This piece closes the underside of a robot arm's hollow base and keeps fingers and swarf away from a live circuit board 20 mm above it. The base stands on it, so it's clamped between base and bench.

From the base's centre:
- base rim: 140 mm across;
- four M6 bench bolts pass up into the base on a 115 mm circle, at 45° and every 90°;
- two 5 mm pins, fixed in the bench, locate the base itself on a 122 mm circle at 0 and 180°;
- the base has four M3 threads on that same 122 mm circle, at 20, 160, 200 and 340°.

The underside must sit flat on the bench. The arm can tip with 138 N m, about 1.2 kN on the worst bolt. Dry workshop, 200 a year.

A flat disc with holes is laser-cut work. I use 5052 sheet, tumbled and painted.

The thickness comes from the screws. They must lie below the bench face, so they are countersunk M3, set 0.1 mm deep. The countersink takes another 1.7 mm. In 3 mm sheet that leaves about 1.2 mm under the head; 2 mm sheet would leave 0.2 mm.

The disc is 140 mm across, flush with the rim. The M6 bolts get 6.6 mm holes. The pin holes are 5.5 mm for 5 mm pins, because the pins locate the base and the plate must not fight them. The bolts clamp the plate directly between base and bench, so it is squeezed and hardly bent, and it needs no ribs or folds.

The model, in build123d:

```python
"""Foot plate."""

import math
from build123d import *

CLEAR = {2: 2.4, 2.5: 2.9, 3: 3.4, 4: 4.5, 6: 6.6}
SUNK = 2.24  # ISO 10642 head, in diameters
FOOT_R = 70
FOOT_T = 3
FOOT_BOLT_R = 57.5
FOOT_BOLT = 6
FOOT_PIN_CLEAR = 5.5
FOOT_SMALL_R = 61
FOOT_SCREW = (3, 10)
FOOT_SCREW_AT = (20, 160, 200, 340)


def half_section(points, plane=Plane.XZ):
    """The closed outline of a turned shape, from (r, z) corners; a third number chamfers the corner."""
    with BuildSketch(plane) as section:
        Polygon(*eased(points), align=None)
    return section.sketch


def eased(points):
    """The corners of a closed outline, with each chamfer drawn out as two."""
    out = []
    for k, (r, z, *size) in enumerate(points):
        for other in (points[k - 1], points[(k + 1) % len(points)]) if size else ():
            share = size[0] / math.dist((r, z), other[:2])
            out.append((r + (other[0] - r) * share, z + (other[1] - z) * share))
        out += [] if size else [(r, z)]
    return out


def turned(points):
    return Solid.revolve(half_section(points).face(), 360, Axis.Z)


def polar(r, angle):
    return r * math.cos(math.radians(angle)), r * math.sin(math.radians(angle))


class Bore(BasePartObject):
    """A hole from each place down its -z, with a counterbore (across, deep) or a countersink (across) that is open for `above` over the place."""

    def __init__(self, d, depth, counterbore=None, countersink=None, above=0.5):
        wide, deep = counterbore or (countersink or d, 0)
        mouth = [(d / 2, -deep - bool(countersink) * (wide - d) / 2), (wide / 2, -deep)] if wide > d else []
        super().__init__(turned([(0, -depth), (d / 2, -depth), *mouth, (wide / 2, above), (0, above)]), mode=Mode.SUBTRACT)


def foot_screw_spots(z):
    return [Location((*polar(FOOT_SMALL_R, angle), z), (180, 0, 0)) for angle in FOOT_SCREW_AT]


with BuildPart() as plate:
    with BuildSketch():
        Circle(FOOT_R)
        with PolarLocations(FOOT_BOLT_R, 4, 45):
            Circle(CLEAR[FOOT_BOLT] / 2, mode=Mode.SUBTRACT)
        with PolarLocations(FOOT_SMALL_R, 2):
            Circle(FOOT_PIN_CLEAR / 2, mode=Mode.SUBTRACT)
    extrude(amount=FOOT_T)
    with Locations(foot_screw_spots(0.1)):
        Bore(CLEAR[FOOT_SCREW[0]], FOOT_T, countersink=SUNK * FOOT_SCREW[0])

result = plate.part
```
